The LEDs of a ceiling fan's lamp need a metal backing that carries off their heat. The same part holds the lamp's plastic cover, which a user twists on by hand. Datum: the fan's axis and the lamp pan's flat face, z down.

- Pan: the part lies on a flat of 66 mm radius. Beyond that the pan rises out of the way; its side wall has a radius of 88.2 mm.
- LED board: 128 mm across, bonded underneath, up to 18 W.
- Three M4 screws at 32 mm radius, 120° apart, pass board, part and pan. A nut 24.2 mm across corners and the leads pass through the centre.
- Cover: 175 mm outside, 2 mm wall, about 0.15 kg. It has four slots at 90°, each 12.6 mm wide and 1.8 mm high where the cover comes to rest, with its upper edge level with the pan's face.
- 50,000 a year.

One flat stamping can do both jobs, as the cover's slots lie level with the face that the part rests on. It is a disc with four tongues, cut in one stroke from 1.5 mm 5052 aluminium, which spreads heat well and is stiff enough for the tongues.

The disc is 132 mm across. It backs the whole LED board and just covers the pan's flat, so heat passes straight through to the pan.

The tongues are 12 mm wide and reach 87.5 mm radius. They pass right through the cover's 2 mm wall and end flush with its outside, short of the pan's side. In the slots they have 0.6 mm of play in width and 0.3 mm in height. Fillets of 5 mm at their roots ease the stress when the cover is twisted or pulled. The screw holes are 4.5 mm, and a 28 mm centre hole passes the nut and the leads.

CAD program (CadQuery, mm):

```python
"""LED plate."""

from math import hypot
import cadquery as cq

LAMP_HOLE = 28
LAMP_BOLT_R = 32
LED_PLATE_D = 132
LED_PLATE_T = 1.5
TONGUES, TONGUE_W, TONGUE_R = 4, 12, 87.5
CLEAR = {3: 3.4, 4: 4.5, 5: 5.5}

tongue = (
    cq.Workplane("XY")
    .center(TONGUE_R / 2, 0)
    .rect(TONGUE_R, TONGUE_W)
    .extrude(LED_PLATE_T)
    .edges("|Z")
    .fillet(1)
)

plate = cq.Workplane("XY").circle(LED_PLATE_D / 2).extrude(LED_PLATE_T)
for k in range(TONGUES):
    plate = plate.union(tongue.rotate((0, 0, 0), (0, 0, 1), k * 360 / TONGUES))

# Round the roots of the tongues, then turn them between the axes
plate = (
    plate.edges("|Z")
    .filter(lambda e: hypot(e.Center().x, e.Center().y) < LED_PLATE_D / 2 + 1)
    .fillet(5)
    .rotate((0, 0, 0), (0, 0, 1), 180 / TONGUES)
)

result = (
    plate.faces(">Z")
    .workplane(origin=(0, 0, 0))
    .hole(LAMP_HOLE)
    .faces(">Z")
    .workplane(origin=(0, 0, 0))
    .polarArray(LAMP_BOLT_R, 0, 360, 3)
    .hole(CLEAR[4])
)
```
